- Job: ties the two feet of a heavy machine stand together and carries the lower edge of its upright plate.
- Feet: two beams, their inner faces 2,040 mm apart, reaching from 20 to 140 mm above the floor.
- Plate: 40 mm thick, its lower edge 140 mm above the floor. It must rest on this part.
- Below: leads lie on the floor and reach 35 mm high; they must pass underneath.
- Behind: a sheet wall stands 124 mm behind the plate's front face.
- Load: the plate carries 31.4 kN of turning machinery. Take half of it, 16 kN, as spread along this part; the rest goes straight into the feet.
- Indoors, dry, painted with the stand.
- 150 a year.

Between the leads at 35 mm and the plate at 140 there are 105 mm of height. A stock box section of 100 × 60 × 5 in S235, set on edge, fills that and leaves 40 mm under it.

Taken as a simple beam, it sees 16,000 × 2,040 / 8 = 4.1 kN m. Its section modulus is 37,000 mm³, so the stress is 110 MPa, against a yield of 235. In truth the deep plate above helps.

It is sawn square to 2,040 and welded between the feet and under the plate. Flat bar of the same height would weigh more for the same stiffness, and a folded section would need extra seams.

Welding closes both ends. An 8 mm hole, 150 from one end in a broad face, lets the hot air out.

CAD program (build123d, mm):

```python
"""Cross beam. It is drawn along z from its left end, with x up and y to the front; the origin lies 90 above the floor, under the plate's back face."""

import math
from build123d import *

BEAM = 120
FOOT_X = 1080
COLUMN = (80, 60, 5)
STANDING = (Align.CENTER, Align.CENTER, Align.MIN)


def tan(a):
    return math.tan(math.radians(a))


def boss(d, z0, z1, at=((0, 0),), plane=Plane.XY, mode=Mode.ADD):
    """Round bosses that stand on a plane."""
    with Locations(*(plane.location * Pos(x, y, min(z0, z1)) for x, y in at)):
        Cylinder(d / 2, abs(z1 - z0), align=STANDING, mode=mode)


def bore(d, z0, z1, at=((0, 0),), plane=Plane.XY):
    boss(d, z0, z1, at, plane, Mode.SUBTRACT)


def tube(w, h, wall, length, start=0, end=0, corner=None):
    """A box section along z, its ends mitred about y."""
    corner = corner or 1.5 * wall
    with BuildSketch(Plane.XY.offset(-w)) as section:
        RectangleRounded(w, h, corner)
        RectangleRounded(w - 2 * wall, h - 2 * wall, corner - wall, mode=Mode.SUBTRACT)
    extrude(section.sketch, length + 2 * w)
    split(bisect_by=Plane((0, 0, 0), z_dir=(-tan(start), 0, 1)), keep=Keep.TOP)
    split(bisect_by=Plane((0, 0, length), z_dir=(-tan(end), 0, 1)), keep=Keep.BOTTOM)


with BuildPart() as beam:
    tube(100, *COLUMN[1:], 2 * FOOT_X - BEAM)
    bore(8, COLUMN[1] / 2 - COLUMN[2], COLUMN[1] / 2, [(0, 150)], Plane.XZ)  # vent for welding

result = beam.part
```
